A roller conveyor's stand has four steel legs, 38 mm square, the two next to the robot with their inner faces 482 mm apart, and near the floor it must be tied to the robot's deck so that the pick point stays where it was taught. This part joins those two legs with its axis 105 mm above the floor, and takes a bracket from the deck on its face, by two M6 screws at that height, 75 mm to either side of the middle. If a carton jams against the robot, the conveyor's drive pushes with up to 500 N, level and square to the part; one is needed for each of 120 conveyors a year.

The legs are square steel tube, so the tie is too: 38.1 mm S235 with a 2 mm wall, sawn to 481.9 mm and welded between them. It needs no end plates, and the saw is already set up for this section.

Each screw brings 250 N, 166 mm from the nearer leg. Even if the welds gave no stiffness, that is 41.5 N m, and at the screw holes it makes 41,500 / 2660 mm³ = 16 MPa. A thinner wall would do for strength, but would be harder to weld.

The 6.6 mm holes go through both walls, drilled in a jig. Long screws then pass right through, and the nut stays within reach, which a thread in a 2 mm wall or a nut inside the tube would not allow.

CAD program (build123d, mm):

```python
"""Docking tie. The low cross tie toward the deck. Drawn along Z, from one leg's inner face at z = 0 to the other's; as fitted it lies level, with +y up and -x toward the deck."""

from build123d import *

CLEAR = {3: 3.4, 4: 4.5, 5: 5.5, 6: 6.6, 8: 9, 10: 11, 12: 13.5, 16: 17.5}
DOCK_BOLTS = 150
LEG = 38.1
LEG_WALL = 2
LEG_Y = 260
LOW = (Align.CENTER, Align.CENTER, Align.MIN)


def section(points, plane=Plane.XZ):
    """A closed outline through (u, v) or (u, v, corner radius)."""
    with BuildSketch() as sketch:
        Polygon(*[p[:2] for p in points], align=None)
        for p in points:
            if len(p) > 2:
                fillet(sketch.vertices().sort_by_distance(p[:2])[0], p[2])
    face = sketch.face()
    return plane * (face if face.normal_at().Z > 0 else -face)


def rounds(points, d, z0, z1, plane=Plane.XY, mode=Mode.ADD):
    """Cylinders at points of a plane, from z0 to z1 along its normal."""
    with Locations(*[plane.location * Pos(u, v, min(z0, z1)) for u, v in points]):
        Cylinder(d / 2, abs(z1 - z0), align=LOW, mode=mode)


def holes(points, d, z0, z1, plane=Plane.XY):
    rounds(points, d, z0, z1, plane, Mode.SUBTRACT)


def slab(width, length, radius, z0, z1, at=(0, 0), plane=Plane.XY, mode=Mode.ADD):
    """A rectangle with round corners, from z0 to z1."""
    corners = [(at[0] + i * width / 2, at[1] + k * length / 2, radius) for i, k in ((-1, -1), (1, -1), (1, 1), (-1, 1))]
    extrude(section(corners, plane.offset(min(z0, z1))), abs(z1 - z0), mode=mode)


def box_tube(width, height, wall, length):
    """Hollow section along Z from 0, outer corners twice the wall."""
    slab(width, height, 2 * wall, 0, length)
    slab(width - 2 * wall, height - 2 * wall, wall, 0, length, mode=Mode.SUBTRACT)


ALONG_X = Plane.YZ  # u = y, v = z; its normal is +x
DOCK_Y = (-DOCK_BOLTS / 2, DOCK_BOLTS / 2)
TIE_SPAN = 2 * LEG_Y - LEG

with BuildPart() as tie:
    box_tube(LEG, LEG, LEG_WALL, TIE_SPAN)
    holes([(0, TIE_SPAN / 2 + y) for y in DOCK_Y], CLEAR[6], -LEG, LEG, ALONG_X)

result = tie.part
```
